Sand must not reach the ball bearings of a rover's wheel. This seal closes the outer end of their housing against the turning shaft.

- Seat: 23 mm bore, 2.5 mm deep. At its bottom is a groove 23.6 mm across and 1.2 mm wide.
- Shaft sleeve: stainless steel, 14.5 mm across, finely finished, turning at up to 12 rpm.
- A bearing lies 1 mm behind the seat's bottom, and the sleeve's flange turns 0.5 mm in front of its mouth.
- It runs dry, among dust, and must add little drag.
- It must stay in place without a retaining ring or glue.
- Four a year.

Running dry with little drag points to PTFE. The surface moves at only π × 14.5 × 12 / 60 = 9 mm/s, so heat is no concern.

The lip is a web 0.5 mm thick at the outer face, where the sand arrives. Its bore is 14.26 mm, so the sleeve stretches it by 0.24 mm, or 1.7%, and it keeps touching without a spring. Behind it the ring is 1.5 mm thick and fills the seat's 2.5 mm depth.

A press fit alone would not last, because PTFE creeps. The outside is 23.08 mm for the press, and a barb of 23.4 mm at the inner end snaps into the groove and holds after the fit has relaxed. All of it is turned from rod in one chucking, which keeps lip and outside concentric.

The part in OpenSCAD (millimetres):

```openscad
// Lip seal.

$fn = 96;

SEAL_D = 23;
SEAL_W = 2.5;
SEAL_WALL = 1.5;
SEAL_LIP = 0.5;
SEAL_GRIP = 0.12;  // the sleeve widens the lip by the grip, 1.7%
SEAL_BARB = 0.2;
SEAL_BARB_L = 1;
SLEEVE_D = 14.5;

SEAL_OUTSIDE = [
    [SEAL_D / 2 - 0.2, 0],
    [SEAL_D / 2 + SEAL_BARB, SEAL_BARB_L - 0.2],
    [SEAL_D / 2 + SEAL_BARB, SEAL_BARB_L],
    [SEAL_D / 2 + 0.04, SEAL_BARB_L],
    [SEAL_D / 2 + 0.04, SEAL_W]
];
SEAL_INSIDE = [
    [SLEEVE_D / 2 - SEAL_GRIP, SEAL_W],
    [SLEEVE_D / 2 - SEAL_GRIP, SEAL_W - SEAL_LIP],
    [SEAL_D / 2 - SEAL_WALL, SEAL_W - SEAL_LIP],
    [SEAL_D / 2 - SEAL_WALL, 0]
];

module seal() {
    rotate_extrude()
        polygon(concat(SEAL_OUTSIDE, SEAL_INSIDE));
}

seal();
```
